In a reversible ratchet, this piece locks a handle's hub to the core inside it, in whichever direction is chosen. Radii are from the common axis. The hub has 36 V-shaped gaps, 80° wide, between 12 and 13 mm radius. The core is Ø23.4 mm, with a side slot 6 mm high whose flat floor lies 2.8 mm from the axis. A Ø3 mm pin through the slot at 8.3 mm radius is the pivot. A Ø9.8 mm stem on the axis, standing out past the slot's floor, carries a sprung plunger with a 1.5 mm nose radius. The plunger presses from the axis side with about 2.5 N, 30° to one side or the other of the pivot's direction. It must tip the piece over and hold it there, yet the hub has to push it aside on the back stroke. The handle's 10 N m puts 800 N on one tooth gap; 4,000 a year, lightly greased.

Both directions need the same lock, so the pawl is symmetrical, with a nose at each end about 8.5 mm from the pivot. Rocked 12° one way, one nose fills a gap and the other stands clear; rocked back, they swap. Each nose has an 80° corner to match the gap, blunted by 0.3 mm. Its sloping flank lets the hub lift it out on the back stroke.

The back is flat, 2.8 mm behind the pivot. The plunger pressing on it off-centre holds the pawl over, and crossing the centre tips it. When the pawl is rocked, its back corners still clear the slot's floor by about 1 mm. The flat itself comes closer to the plunger's stem: it then lies 5.3 mm from the axis and clears the stem by 0.4 mm.

It is 5.8 mm high, 0.2 mm less than the slot, to spread the load over as much tooth as possible. The pivot hole is 3.2 mm. One outline makes it easy to mill from 42CrMo4, which is then hardened to 50 HRC for the noses and blackened.

CAD program (CadQuery, mm):

```python
"""Pawl."""

from math import cos, radians, sin, tan
import cadquery as cq

TOOTH_ROOT_D = 26
TOOTH_FLANK = 40
PAWL_H = 5.8
PIVOT_R = 8.3
PIVOT_D = 3
PAWL_BACK, PAWL_BOSS, PAWL_ROCK, PAWL_REACH = 2.8, 2.8, 12, 40


def polar(length, angle):
    return cq.Vector(length * cos(radians(angle)), length * sin(radians(angle)))


def prism(corners, height):
    """A prism through corners (x, y, radius)."""
    body = cq.Workplane("XY").polyline([c[:2] for c in corners]).close().extrude(height)
    for x, y, r in corners:
        if r:
            corner = cq.selectors.NearestToPointSelector((x, y, height / 2))
            body = body.edges("|Z").edges(corner).fillet(r)
    return body


def pawl_corners():
    """About its pivot. Rocked over, one end's corner fills a gap between the handle's teeth."""
    nose = polar(TOOTH_ROOT_D / 2 + 0.05, PAWL_REACH + PAWL_ROCK) - polar(PIVOT_R, PAWL_ROCK)
    flank = nose - polar(1.5, PAWL_REACH + PAWL_ROCK + TOOTH_FLANK)
    heel = nose.y - (nose.x + PAWL_BACK) * tan(radians(PAWL_REACH + PAWL_ROCK - TOOTH_FLANK))
    half = [(PAWL_BOSS, 1.5, 2), (flank.x, flank.y, 3), (nose.x, nose.y, 0.3), (-PAWL_BACK, heel, 0.5)]
    return half + [(x, -y, r) for x, y, r in reversed(half)]


pawl = (
    prism(pawl_corners(), PAWL_H)
    .faces(">Z")
    .workplane(origin=(0, 0, 0))
    .hole(PIVOT_D + 0.2)
)

result = pawl
```
